Lab users change damaged combs in a gel tank by sliding out the carrier that holds them. Two hand-turned screws lock this carrier up against the frame plate above it; please design that screw.

Measure from the plate's upper face. The plate is acrylic, 4 mm thick, with a 4.8 mm clearance hole for each screw. The carrier, also acrylic, lies directly below and is 8 mm thick, tapped M4 x 0.7 right through. When the tank is stored, the lid's underside is 8 mm above the plate. Nothing limits the screw sideways.

Fingers give about 100 N mm. Pulling the combs from set gel loads the carrier with 20 N; assume one screw may have to take all of it. The screw comes right out at each comb change, gets splashed with buffer and 60 °C agarose, and is washed in detergent and dilute bleach, then rinsed. Yearly need: 800.

The screw must work by fingers alone and fit under a lid 8 mm above the plate. It is turned from acetal rod, as 800 a year would hardly repay a mould. Acetal runs dry in an acrylic thread and does not rust; bleach attacks it slowly, hence the rinse.

The head is 7.5 mm high, leaving 0.5 mm under the lid. At 11 mm across, 100 N mm takes 100 / 5.5 = 18 N of finger drag. Its foot is 7 mm across, so it still overlaps the 4.8 mm hole all round when the screw sits 0.4 mm off centre. A cone joins foot and head, and the top edge is rounded 1 mm.

The 12 mm shank passes the plate and uses the carrier's 8 mm of thread, less a 0.4 mm chamfer at its tip, ending flush below. The top 2.5 mm is left plain at the full 4 mm diameter, with no weakening neck. This stays inside the 4 mm plate, so the screw can clamp fully. Tightening pulls with about 100 / (0.2 x 4) = 125 N; with the 20 N added, the thread's 7.7 mm² core sees 19 MPa of tension.

CAD program (OpenSCAD, mm):

```openscad
// Thumb screw.

$fn = 96;

M4 = 4;
FRAME_T = 4;
CARRIER_T = 8;
KNOB_D = 11;
KNOB_H = 7.5;
KNOB_FOOT = 7;
KNOB_CONE = 2.5;
KNOB_R = 1;
SCREW_L = FRAME_T + CARRIER_T;
SCREW_LEAD = 0.4;

// The knob's rounded top edge, from its side to its top.
KNOB_ROUND = [for (i = [0 : $fn / 4])
    let (a = i * 360 / $fn)
    [KNOB_D / 2 - KNOB_R + KNOB_R * cos(a), KNOB_H - KNOB_R + KNOB_R * sin(a)]];

SCREW = concat(
    [[M4 / 2 - SCREW_LEAD, -SCREW_L], [M4 / 2, SCREW_LEAD - SCREW_L], [M4 / 2, 0],
     [KNOB_FOOT / 2, 0], [KNOB_D / 2, KNOB_CONE]],
    KNOB_ROUND);

// A turned piece's section from [radius, z] points, closed along the axis.
module half_section(points) {
    polygon(concat([[0, points[0][1]]], points, [[0, points[len(points) - 1][1]]]));
}

rotate_extrude()
    half_section(SCREW);
```
